We need the piece that ties a welding robot's track bed to a workshop floor. Four lie across the track, so 800 a year.

Measure from the track's centre line. M16 levelling studs stand upright at 355 mm on both sides and carry the bed. The bed's lugs reach out to 380 mm. On one side a cable trough, 435 to 745 mm out, rests on the piece and is held by M8 screws at 470 and 580 mm. On one of the four, a cable clamp's M8 stud takes the place of the screw at 580 mm, and two M6 screws also hold a cable chain's end, at 546 and 614 mm and 34 mm off the piece's own centre line.

The site supplies M16 floor anchors, which must stay within reach from above once the bed is in place. In the hardest stop a stud presses with 13 kN or pulls with 8 kN. The concrete is rough and gets swept, not washed.

The piece must spread stud loads over concrete and hold against uplift, so it is a flat strip, 130 mm wide and 1,230 mm long, that also reaches under the whole trough.

The anchors need a clear way down between lug and trough. They sit at 405 mm, 25 mm beyond the lug's tip, in pairs 80 mm apart, 40 mm each side of the strip's centre line; the 18 mm holes suit M16 anchors. M16 anchors commonly need 65 to 80 mm between them, or the concrete may split and let go; pairs 56 mm apart would be 9 to 24 mm too close. The strip's 130 mm of width keeps at least 13 mm of metal round the holes, where 110 mm would leave only 4 mm at the rounded corners.

Uplift bends the strip between stud and anchors. With 8 kN acting 50 mm from the anchor line on an 810 mm span, the moment is about 375 Nm. Across the M16 hole, 114 × 15 mm of section gives 88 MPa, well inside S235. The 15 mm also gives each stud nearly one diameter of thread.

It is laser-cut from plate, with the threaded holes drilled and tapped in a jig, then painted. All four carry the chain's two M6 threads, so there is only one part to stock. The ends are rounded to 45 mm.

CAD program (CadQuery, mm):

```python
"""Foot strip."""

import cadquery as cq

FOOT_SHEET = 15
FOOT_WIDTH = 130
CHAIN_Y = 580
CHAIN_BAR = 34
CHAIN_SCREWS = [(-CHAIN_BAR, -34), (-CHAIN_BAR, 34)]  # of the chain's end, from the cable clamp at CHAIN_Y
LEVELLERS, TROUGH_SCREWS, FOOT_ENDS = (-355, 355), (470, CHAIN_Y), (-440, 790)  # beyond the anchors the strip carries only the trough and the chain's end
ANCHOR_HOLES = [(x, y) for x in (-40, 40) for y in (LEVELLERS[0] - 50, LEVELLERS[1] + 50)]  # for the site's M16 floor anchors, which commonly need 65 to 80 between them

result = (
    cq.Workplane("XY")
    .moveTo(0, sum(FOOT_ENDS) / 2)
    .rect(FOOT_WIDTH, FOOT_ENDS[1] - FOOT_ENDS[0])
    .extrude(FOOT_SHEET)
    .edges("|Z")
    .fillet(45)
    .faces(">Z")
    .workplane(origin=(0, 0, FOOT_SHEET))
    .pushPoints(ANCHOR_HOLES)
    .hole(18)
    .pushPoints([(0, y) for y in LEVELLERS])
    .hole(16)
    .pushPoints([(0, y) for y in TROUGH_SCREWS])
    .hole(8)
    .pushPoints([(x, CHAIN_Y + y) for x, y in CHAIN_SCREWS])
    .hole(6)
)
```
